Fingers must be kept out of the belt drive in a robot's arm, yet two moving tongues have to pass into it along its length.

Datum: the edge of the beam's lips, at the arm's mid-length and mid-height. x points into the beam, y along the arm, z up. The arm is 462 mm long.

- End caps, before painting: 60 mm high, outer face at x = -21.8, corner radius 2. M2.5 threads along x at y = ±224, z = ±12.
- Tongues: x = -7.3 to -0.7, passing above and below.
- Outside, a carriage travels past with faces at x = -25.5 and z = ±32.5.
- A motor plate sticks out to the side from y = 158.5 to 215.5; its underside is at z = 19, and it shifts 1.5 mm either way.
- The belt lies 22 mm behind the slots. ISO 13857 allows slots of 8 mm there.
- The shop's deburring drum takes lengths up to 300 mm.
- 200 a year.

Space decides the wall. Between the caps and the passing carriage there is only 2.5 mm above and below, and 0.3 mm of that goes to play on the caps, so I use 1.2 mm DC01 sheet, which leaves 1 mm. A 2 mm sheet would leave 0.2 mm, too little for a dented cover.

The piece is a channel 63 mm high with 15.4 mm flanges, cut by laser, bent twice and powder-coated. The flanges end 7.6 mm short of the beam's lips. The widest slot the standard allows at this distance, 8 mm, would give the tongues about 0.7 mm on each side. But it would leave nothing for tolerance: a flange bent 0.2 mm short would open the slot to 8.2 mm, and there the standard asks for 80 mm to the belt. From 7.6 mm, the same error and the two coats of paint between cover and caps, 0.16 mm, open it to 7.96 mm. The tongues keep about 0.3 mm to the cover, and 0.1 mm if a flange is bent 0.2 mm too long.

At the rear, the upper corner is cut away over the last 75.5 mm, down to 0.5 mm below the motor plate. The cut starts 3 mm before the plate, so the motor can still be shifted.

Four M2.5 screws hold the cover to the caps, and it slides off lengthwise. A channel 60 mm high inside, just like the caps, would bind: about 0.08 mm of paint on each inner face, and as much on the top and bottom of the caps, would make it 0.32 mm too tight. So it is 60.6 mm high inside, which gives 0.28 mm of play on the caps, enough for a bending error of 0.2 mm, and still leaves 1 mm to the carriage. At 462 mm it is too long for the drum, so the flat blank is brushed before bending.

CAD program (CadQuery, mm):

```python
"""Arm cover, drawn in the machine's coordinates: the brief's datum lies at (197, -75, 330), with its axes the same way."""

import cadquery as cq

CLEARANCE = {2: 2.4, 2.5: 2.9, 3: 3.4, 4: 4.5, 5: 5.5, 6: 6.6, 8: 9}
Y_MOTOR_SIZE = 57  # NEMA 23
THIN = 1.2


def about(middle, size):
    return (middle - size / 2, middle + size / 2)


def inset(span, by):
    return (span[0] + by, span[1] - by)


MOTOR_PLATE = 6
TENSION = 3
ARM_X, ARM_Y, ARM_MID = (174, 243), (-306, 156), 330
ARM_Z = about(ARM_MID, 60)
ARM_SLOT = (189, 197)
COVER_LIP = ARM_SLOT[0] + 0.4  # keeps the slot within 8 when a flange is bent 0.2 short
COVER_PLAY = 0.3  # above and below the caps, for paint and bending
Y_REACH = 25
Y_FACE = (112, ARM_MID + Y_REACH)  # y, z
ARM_COVER_SCREW_D = 2.5
ARM_COVER_SEATS = [(y, z) for y in inset(ARM_Y, 7) for z in about(ARM_MID, 24)]  # y, z


def block(x, y, z):
    return cq.Workplane("XY", origin=(x[0], y[0], z[0])).box(
        x[1] - x[0], y[1] - y[0], z[1] - z[0], centered=False
    )


def make_arm_cover():
    z = inset(ARM_Z, -THIN - COVER_PLAY)

    # Sheet bent square, with an inside radius of one thickness
    outside = block((ARM_X[0], COVER_LIP), ARM_Y, z).edges("|Y and <X").fillet(2 * THIN)
    inside = block((ARM_X[0] + THIN, COVER_LIP), ARM_Y, inset(z, THIN)).edges("|Y and <X").fillet(THIN)
    cover = outside.cut(inside)

    # Room for the motor plate
    cover = cover.cut(
        block(
            ARM_X,
            (Y_FACE[0] - Y_MOTOR_SIZE / 2 - TENSION, ARM_Y[1]),
            (Y_FACE[1] - MOTOR_PLATE - 0.5, z[1]),
        )
    )

    # Clearance holes
    screw_holes = (
        cq.Workplane("YZ", origin=(ARM_X[0], 0, 0))
        .pushPoints(ARM_COVER_SEATS)
        .circle(CLEARANCE[ARM_COVER_SCREW_D] / 2)
        .extrude(THIN)
    )
    return cover.cut(screw_holes)


result = make_arm_cover()
```
